- What it does: links a robot carriage to the moving end of its cable chain, and carries the clamp that holds the cables there.
- Above: the carriage deck's flat underside. Screws come down through the deck.
- Below: the chain's end bracket, top face 50.8 mm under the deck, with two M6 threads 50 mm apart across the track.
- Beside it, on the face square to the travel: a cable clamp with two M5 threads, 24 mm apart across the track and 25.4 mm below the deck.
- Load: in a crash stop from 1.5 m/s within 74 mm, about 15 kg of chain and cable slow down at 15 m/s², so allow 300 N.
- Dry, under covers. 100 a year.

300 N is little for any metal block, so the cheapest way to hold three faces in place wins. Bright S235 flat bar, 80 x 40 mm, already has good sides. It is sawn, and only the two ends are faced, to the 50.8 mm that the chain's height asks for.

There are no threads in it. Two 6.6 mm holes run from top to bottom, 50 mm apart, so the same pair of M6 screws clamps deck, block and chain bracket together. Two 5.5 mm holes run through the 40 mm side, 24 mm apart at half height, for the clamp's M5 screws. They pass between the M6 holes without meeting them.

The 80 mm width gives the cable clamp a broad face to bear on, so a tug on one cable does not twist it. Blackening is enough under the covers.

The part in FreeCAD (millimetres):

```python
"""Tow block, the way up it is fitted: x along the track, y across it, z up from the face on the chain's bracket. The deck is at z = TOW_H."""

import FreeCAD as App
import Part
from FreeCAD import Vector

SIDES = (-1, 1)
TRAY_Z = 180
RAIL_Z = 628
BLOCK_H = 42
UNDER_Z = RAIL_Z + BLOCK_H
LINK_PITCH = 100
LINK_H = 64
LINK_BEND = 30
CHAIN_X = 200
CHAIN_Y = 10
LINKS = 31
LINKS_DOWN = 25
TRAY_T = 2
CHAIN_Z = TRAY_Z + TRAY_T + LINK_H / 2
TOW_L, TOW_W, TOW_SCREW_Y = 40, 80, 25


def link_heading(k, travel=0):
    """Degrees by which link k has risen round the loop, which moves at half the carriage's speed."""
    return min(max(LINK_BEND * (k - LINKS_DOWN + 1 - travel / (2 * LINK_PITCH)), 0), 180)


PINS = [Vector(CHAIN_X, CHAIN_Y, CHAIN_Z)]
for link in range(LINKS):
    turn = App.Rotation(Vector(0, 1, 0), -link_heading(link))
    PINS.append(PINS[-1] + turn.multVec(Vector(LINK_PITCH, 0, 0)))
TOW_H = UNDER_Z - PINS[-1].z - LINK_H / 2
TOW_GRIP_SCREWS = 24
CLEAR = {5: 5.5, 6: 6.6}
DOWN = Vector(0, 0, -1)
BACK = Vector(-1, 0, 0)

block = Part.makeBox(TOW_L, TOW_W, TOW_H, Vector(-TOW_L / 2, -TOW_W / 2, 0))
screws = [Part.makeCylinder(CLEAR[6] / 2, TOW_H, Vector(0, s * TOW_SCREW_Y, TOW_H), DOWN) for s in SIDES]
clamp = [Part.makeCylinder(CLEAR[5] / 2, TOW_L, Vector(TOW_L / 2, s * TOW_GRIP_SCREWS / 2, TOW_H / 2), BACK) for s in SIDES]

result = block.cut(screws + clamp)
Part.show(result)
```
